Design a cover for one side of a robot's upper arm. It keeps splashes and fingers away from a belt drive, in public view, and is wiped daily.

Datum, seen from inside the arm: the shoulder axis, x toward the elbow axis at 420, y toward the arm's back, heights from the gasket's top. The rim must follow the arm's edge: radius 80 round the shoulder and 66 round the elbow. The back runs over arcs of 250 about (265, -138) and 600 about (190, -488). The front is hollow, with 180 about (175, -195) and 200 about (258, -215). Tangents join them.

The arm's M4 threads lie at (59, -47), (191, -7.5), (362, -35), (406.5, 67.5), (190, 104.5) and (47, 87). Two pulleys, 46 mm across, stand 18.7 mm high at (420, 0) and (191, 52), with the belt between. The 14 mm shaft in the second reaches 20.2. The cover bears no drive load, only knocks. A 200 V motor lies behind it and the gasket insulates, so its screws must earth it. 300 a year.

This is a large, shallow, double-curved shell at 300 a year. Sand casting in A356 suits it: a pattern is cheap beside a die, and metal takes knocks. White paint gives a surface that wipes clean. The screw seats stay bare, so that the screws earth the cover.

The outside rises as a smooth dome to 30 mm, with sides that lean in from the rim and so draw from the sand. The room inside is 26 mm high, which leaves a wall of about 4 mm. Over the pulleys' outer edges the ceiling has already reached about 24 mm, so they run with some 5 mm of air.

Six bosses grow from the shell at the arm's threads, 13.7 mm across at the rim and wider toward the dome. Each is milled to a seat 12 mm above the rim, with an 11 mm counterbore for the screw head and a 4.5 mm hole. Short screws then do. The heads sink into the dome, but the counterbores open toward the rim, where the side is lower.

The model, in build123d:

```python
"""Far link cover. The lists hold the brief's y; the part is built as their mirror image, with y toward the arm's front. The rim lies on z = 0."""

import math
from functools import cache
from typing import NamedTuple
from build123d import *

link_length = 420
gasket_gap = 0.8
pitch = {3: 0.5, 4: 0.7, 5: 0.8, 6: 1, 8: 1.25, 10: 1.5, 12: 1.75}
clear = {3: 3.4, 4: 4.5, 5: 5.5, 6: 6.6, 8: 9, 10: 11}
TOP = Plane.XY
REAR = Plane((0, 0, 0), x_dir=(0, -1, 0), z_dir=(-1, 0, 0))
panel_x = 280.5
panel_z = 100
link_round = [(0, 0, 80), (175, -195, -180), (258, -215, -200), (link_length, 0, 66), (265, -138, 250), (190, -488, 600)]
link_dome = [(0, 0), (0.8, 5), (3, 11), (7.5, 17), (15, 22.5), (26, 26.5), (40, 29), (48, 29.7), (56, 30)]  # inset, height
link_dome_room = [(3.9, -1), (4.7, 4.2), (6.5, 9.1), (10.3, 14.1), (16.8, 18.9), (27, 22.6), (40.5, 25), (48, 25.7), (56, 26)]
link_spots, link_screw_seat = [(59, -47), (191, -7.5), (362, -35), (406.5, 67.5), (190, 104.5), (47, 87)], 12
link_sink = 11


class Holes(NamedTuple):
    """Holes of one size. kind: drill, tap, ream or sink (flat floor); a blind one ends in the drill's point."""

    name: str
    kind: str
    spots: list
    d: float
    top: float
    floor: float
    blind: bool = False

    @property
    def drill(self):
        return {"tap": round(self.d - pitch.get(self.d, 0), 1), "ream": self.d - 0.2}.get(self.kind, self.d)

    @property
    def drilled_to(self):
        return self.floor - {"tap": 2 * pitch.get(self.d, 0), "ream": 1}.get(self.kind, 0)

    @property
    def point(self):
        return self.drill / 2 * math.tan(math.radians(20))

    def solids(self):
        r = self.d / 2
        end = [(0, self.drilled_to - self.point), (self.drill / 2, self.drilled_to), (self.drill / 2, self.floor)] if self.blind else [(0, self.floor)]
        hole = spun(list(dict.fromkeys([*end, (r, self.floor), (r, self.top), (0, self.top)])))
        return [Pos(*spot) * hole for spot in self.spots]


def machine(cuts):
    """Takes the features of each side off the part that is being built."""
    for side, features in cuts:
        for feature in features:
            add([side * solid for solid in feature.solids()], mode=Mode.SUBTRACT)


def spun(points):
    """A solid of revolution about z, from (radius, z)."""
    return Solid.revolve(Face(Wire.make_polygon([(r, 0, z) for r, z in points])), 360, Axis.Z)


def rod(d, z0, z1, at=(0, 0), top_d=None):
    return Pos(*at) * spun([(0, z0), (d / 2, z0), ((top_d or d) / 2, z1), (0, z1)])


def tangents(circles, inset=0.0):
    """The straight runs of a line that is stretched anticlockwise over circles (x, y, r); a negative r is a hollow."""
    rounds, runs = [(Vector(x, y), r - inset) for x, y, r in circles], []
    for (a, p), (b, q) in zip(rounds, rounds[1:] + rounds[:1]):
        out = (b - a).normalized().rotate(Axis.Z, -math.degrees(math.acos((p - q) / (b - a).length)))
        runs.append((a + out * p, b + out * q))
    return runs


def outline(circles, inset=0.0, z=0.0):
    runs, edges = tangents(circles, inset), []
    for (a, b), (c, _) in zip(runs, runs[1:] + runs[:1]):
        edges += [Edge.make_line(a, b), Edge.make_tangent_arc(b, b - a, c)]
    return Pos(0, 0, z) * Wire(edges)


def swept(circles, rows, ruled=False):
    """A solid through one outline, drawn in by (inset, height)."""
    return Solid.make_loft([outline(circles, inset, z) for inset, z in rows], ruled or len(rows) == 2)


def cover_cuts(spots, m, seat, high, sink_d):
    return [Holes("cover screws", "drill", spots, clear[m], seat, 0), Holes("screw heads", "sink", spots, sink_d, high, seat)]


def link_cover_cuts(hand):
    return [(TOP, cover_cuts([(x, hand * y) for x, y in link_spots], 4, link_screw_seat, link_dome[-1][1], link_sink))]


@cache
def link_cover_forms(hand):
    """The cover's outside, and the room in it, round the screw bosses."""
    skin = swept(link_round, link_dome)
    room = swept(link_round, link_dome_room) - [rod(13.5, -2, 28, spot, 17) for spot in link_spots]
    return (skin, room) if hand > 0 else (skin.mirror(Plane.XZ), room.mirror(Plane.XZ))


@cache
def make_far_link_cover():
    with BuildPart() as part:
        skin, room = link_cover_forms(-1)
        add(skin)
        add(room, mode=Mode.SUBTRACT)
        machine(link_cover_cuts(-1))
    return part.part


panel_thick = 4
plug_at = (27, 0)
plug_depth = 24
earth_at = (-2, -20)
release_at = (-37, -20)
board_at = (-21, 30)
cell_spots = [(-35, -48), (-8, -48)]
board_thick = 1.6
board_lift = 8
cell_floor = -34
board_plugs = {"J1": (9, 26), "J2": (-13, 26), "J3": (-13, -7), "BT1": (-12, -26), "BT2": (0, -26), "J4": (11, -16)}  # plugs on a circuit board in the robot's base; they and the cables below don't shape the cover
base_at = Location()


def on(frame, side=TOP, z=0, at=(0, 0), turn=0):
    """A place on one side of a link, with its z outward."""
    return frame * side.location * Pos(*at, z) * Rot(0, 0, turn)


def spot_of(frame, *point):
    return [round(v, 3) for v in (frame * Pos(*point)).position]


def way_of(frame, way=(0, 0, 1)):
    return [round(v, 5) for v in ((frame * Pos(*way)).position - frame.position).normalized()]


UP, DOWN = (0, 0, 1), (0, 0, -1)
panel_in = on(base_at, REAR, panel_x + gasket_gap, (0, panel_z))


def bent(*stations):
    """The stations, and one more in the middle of each round bend between them."""
    run = [stations[0]]
    for before, after in zip(stations, stations[1:]):
        body, a, p, b, q = after[0], *map(Vector, before[1:] + after[1:])
        turn = p.get_angle(q)
        reach = (b - a).length / math.cos(math.radians(turn / 4)) ** 2
        middle, way = (a + b) / 2 + (p - q) * reach / 8, (b - a) * 1.5 - (p + q) * reach / 4
        run += [[body, spot_of(base_at, *middle), way_of(base_at, way)]] * (turn > 40) + [after]
    return run


def cable(d, finish, *through):
    cables.append({"d": d, "finish": finish, "through": bent(*through)})


cables = []


def behind_panel(x, y, depth, heading):
    return ["base", spot_of(panel_in, x, y, -depth), way_of(panel_in, heading)]


def header(reference):
    x, y = board_plugs[reference]
    return board_at[0] - x - 1.25, board_at[1] + y, board_lift + board_thick + 6


pin_x, pin_z, holder_z = plug_at[0] - 12, plug_depth - panel_thick, 4 - cell_floor - panel_thick
for d, finish, start, end, bow in (
        (2.5, "grey rubber", (pin_x + 16, 38, pin_z), header("J1"), 34), (3.5, "grey rubber", (pin_x, 22, pin_z), header("J3"), 31), (2.5, "grey rubber", (pin_x, 10, pin_z), header("J4"), 34),
        (3.5, "grey rubber", (*release_at, 20 - panel_thick), header("J2"), 46),
        (2, "red plastic", (*cell_spots[1], holder_z), header("BT1"), 48), (2, "red plastic", (*cell_spots[0], holder_z), header("BT2"), 51),
        (2.5, "green plastic", (plug_at[0] + 4, -8, pin_z), (*earth_at, 5.5), 31)):
    across = Vector(*end[:2]) - Vector(*start[:2])
    cable(d, finish, behind_panel(*start, DOWN), behind_panel(start[0] + across.X / 2, start[1] + across.Y / 2, bow, tuple(across)), behind_panel(*end, UP))

result = make_far_link_cover()
```
